- Job: covers one side of a round floor robot's top. It is seen all the time and pressed by hands. The left and right sides each need one.
- Datum: robot's centre, with z = 0 on the flat plate that carries the panel.
- Plate: four round sockets at (76, ±100) and (120, ±52) mm. Each is 5.3 mm wide and 3.6 mm deep, with a 2.5 mm hole through its 1.2 mm floor, reachable from below.
- Centre strip: its straight edge lies at x = 64 on the plate, and leans 2° away from the panel as it rises. Its top follows a dome, 5.0 mm high at the centre and 3.4 mm at radius 143.5, which the panel must continue.
- Outer rim, round the rear half: inner wall at radius 147.
- Bumper, round the front (toward -y): inner wall at radius 148.5 about (0, -3) mm. A knock pushes it up to 4 mm to the rear.
- No fastener may show. Indoor use, wiped with a damp cloth.
- 600,000 a year.

Two panels per robot invite one mould. The sockets lie symmetrically fore and aft, so I make the outline symmetrical too: turned half round, the left panel is the right one.

It is moulded in grey PC-ABS. The top is 3 mm thick and stands on a 2.5 mm edge all round, so a hand's push goes straight into the plate.

Four 5 mm posts reach down to the socket floors and take 2.2 mm screws from below. Their pilots are 5.8 mm deep and stop about 1.5 mm under the visible face.

The straight edge keeps a 0.5 mm seam to the strip at the plate. Both edges lean back by 2°, so the seam opens to about 0.8 mm at the top. The round edge ends at radius 143.5 with a 1.6 mm rounding, 3.5 mm short of the rim. The bumper, pushed straight back by its full 4 mm, still stays 4 mm clear of it.

The part in CadQuery (millimetres):

```python
"""Deck panel. The left one; turned half round it is the right one. Heights count from the floor under the robot: the plate's top, z = 0 in the brief, lies at 79.2."""

import math
import cadquery as cq

FLOOR_WALL = 2.5
HEAVY_WALL = 3.0
DRAFT, TALL_DRAFT = 1.0, 0.6
SMALL_PILOT = 1.75
SMALL_BOSS = 5.0
DECK_R, DECK_CROWN, DECK_EDGE, DECK_ROUND = 143.5, 84.2, 82.6, 1.6
PLATE_TOP = 79.2
STUD_Z = 75.6
STRIP_W = 128.0
SEAM_GAP = 0.5
PANEL_SCREWS = [(x, s * y) for x, y in ((76.0, 100.0), (120.0, 52.0)) for s in (1, -1)]  # of the left deck panel


def polar(r, angle, at=(0, 0)):
    return at[0] + r * math.cos(math.radians(angle)), at[1] + r * math.sin(math.radians(angle))


def slope(height, draft=DRAFT):
    return height * math.tan(math.radians(draft))


def post(at, d, z0, z1, draft=DRAFT):
    """A round of diameter d at z0, narrowing toward z1; a negative draft widens it."""
    high = abs(z1 - z0)
    way = cq.Vector(0, 0, 1 if z1 > z0 else -1)
    return cq.Workplane(obj=cq.Solid.makeCone(d / 2, d / 2 - slope(high, draft), high, cq.Vector(*at, z0), way))


FAR = 200.0


def lead_in(at, d, z, way, size=0.4):
    """The chamfer at the mouth of a bore that runs from z upward (way 1) or downward (-1)."""
    return post(at, d + 2 * size + 0.2, z - 0.1 * way, z + (size + 0.05) * way, 45)


def crown(drop=0.0, inset=0.0):
    """All that lies under the deck's shallow dome, lowered by drop, and inside its rounded edge."""
    height = lambda x: DECK_CROWN - drop - (DECK_CROWN - DECK_EDGE) * (x / DECK_R) ** 2
    r, corner = DECK_R - inset, max(DECK_ROUND - drop, 0.2)
    x = r - corner - slope(height(r) - corner - PLATE_TOP, 2)
    centre = (x, height(x) - corner)
    return (
        cq.Workplane("XZ")
        .moveTo(0, PLATE_TOP - 1)
        .lineTo(r + slope(1, 2), PLATE_TOP - 1)
        .lineTo(*polar(corner, 0, centre))
        .threePointArc(polar(corner, 45, centre), (x, height(x)))
        .threePointArc((r / 2, height(r / 2)), (0, height(0)))
        .close()
        .revolve(360, (0, 0, 0), (0, 1, 0))
    )


def panel_room(inset, drop):
    x0 = STRIP_W / 2 + SEAM_GAP + inset
    return (
        cq.Workplane("XY", origin=(0, 0, PLATE_TOP))
        .center((x0 + FAR) / 2, 0)
        .rect(FAR - x0, 2 * FAR)
        .extrude(DECK_CROWN + 1 - PLATE_TOP, taper=2)
        .intersect(crown(drop, inset))
    )


panel = panel_room(0, 0).cut(panel_room(FLOOR_WALL, HEAVY_WALL))
for p in PANEL_SCREWS:
    panel = (
        panel.union(post(p, SMALL_BOSS, DECK_EDGE - 0.5, STUD_Z))
        .cut(post(p, SMALL_PILOT, STUD_Z, STUD_Z + 5.8, TALL_DRAFT))
        .cut(lead_in(p, SMALL_PILOT, STUD_Z, 1, 0.3))
    )

result = panel
```
